Close the ring-shaped opening at the top of a rotary motor, over its position sensor and round an output ring of 110 mm that turns at 3 rev/s. Taking the housing's top face as zero, the housing is 174 mm outside and 159 mm in the bore, has six M3 threads 7.5 mm deep on a 165 mm circle, and has pockets in its rim that reach out to radius 83.3 mm; sensor wires rise to 2.5 mm below zero inside radius 68 mm, and the customer's load turns 15 mm above it. The cover carries no load, takes its earth from the housing's bare top face, works in a clean, dry room and is needed 1,000 times a year.

Nothing loads this piece, so it only has to stay concentric with the turning ring, clear of the wires and earthed. It is a 6061-T6 ring, laser cut from plate, turned on both sides, drilled and anodised with the underside of its rim masked. That seat stays bare, because anodising insulates and the cover is earthed through the housing.

A spigot of 158.92 mm centres it in the 159 mm bore, so the 111 mm opening keeps about 0.5 mm all round the output ring. That gap is open and does not seal against dust or water. The spigot is 1.5 mm deep and starts outside radius 73 mm, beyond the wires.

The rim runs out to 174 mm and covers the housing's pockets with 3.4 mm of land outside them. At 6.4 mm thick, the cover stays 8.6 mm below the load. Six counterbores, 2.6 mm deep, sink the M3 pan heads and leave 3.8 mm of metal beneath them.

The part in FreeCAD (millimetres):

```python
"""Cover, as mounted: the housing's top face lies at z = 125, and the spigot points down."""

import FreeCAD as App
import Part
from FreeCAD import Vector
from math import cos, dist, radians, sin

EDGE = 0.3
LEAD_IN = 0.5
CLEARANCE = {3: 3.4, 4: 4.5, 5: 5.5}
BODY_D, BODY_TOP, BODY_PCD = 174, 125, 165
COVER_ID, COVER_ANGLE, COVER_SINK = 111, 30, (6.2, 2.6)
COVER_T = 6.4
COVER_SPIGOT, COVER_SPIGOT_ID = 1.5, 152
RESOLVER_D = 159
RESOLVER_PLAY = 0.08  # of the spigot in the housing's bore, on the diameter
BOX_ANGLE = 45
COVER_SECTION = [
    (COVER_ID, BODY_TOP, EDGE), (COVER_SPIGOT_ID - 4 * COVER_SPIGOT, BODY_TOP), (COVER_SPIGOT_ID, BODY_TOP - COVER_SPIGOT),
    (RESOLVER_D - RESOLVER_PLAY, BODY_TOP - COVER_SPIGOT, EDGE), (RESOLVER_D - RESOLVER_PLAY, BODY_TOP), (BODY_D, BODY_TOP, EDGE),
    (BODY_D, BODY_TOP + COVER_T, EDGE), (COVER_ID, BODY_TOP + COVER_T, LEAD_IN)]


def polar(r, angle):
    return r * cos(radians(angle)), r * sin(radians(angle))


def circle_of(pcd, count, first=0):
    return [polar(pcd / 2, first + 360 * k / count) for k in range(count)]


COVER_HOLES = circle_of(BODY_PCD, 6, COVER_ANGLE - BOX_ANGLE)


def corners(section):
    """A section as (radius, height) points, with its chamfers cut."""
    plain = [(p[0] / 2, p[1]) for p in section]
    points = []
    for k, (here, given) in enumerate(zip(plain, section)):
        if len(given) == 2:
            points.append(here)
            continue
        for other in (plain[k - 1], plain[(k + 1) % len(plain)]):
            share = given[2] / dist(here, other)
            points.append(tuple(a + (b - a) * share for a, b in zip(here, other)))
    return points


def half_section(section):
    points = [Vector(r, 0, z) for r, z in corners(section)]
    return Part.Face(Part.makePolygon(points + points[:1]))


cover = half_section(COVER_SECTION).revolve(Vector(0, 0, 0), Vector(0, 0, 1), 360)
holes = []
for x, y in COVER_HOLES:
    holes.append(Part.makeCylinder(CLEARANCE[3] / 2, COVER_T, Vector(x, y, BODY_TOP)))
    holes.append(Part.makeCylinder(COVER_SINK[0] / 2, COVER_SINK[1], Vector(x, y, BODY_TOP + COVER_T - COVER_SINK[1])))
cover = cover.cut(holes)

result = cover
Part.show(result)
```
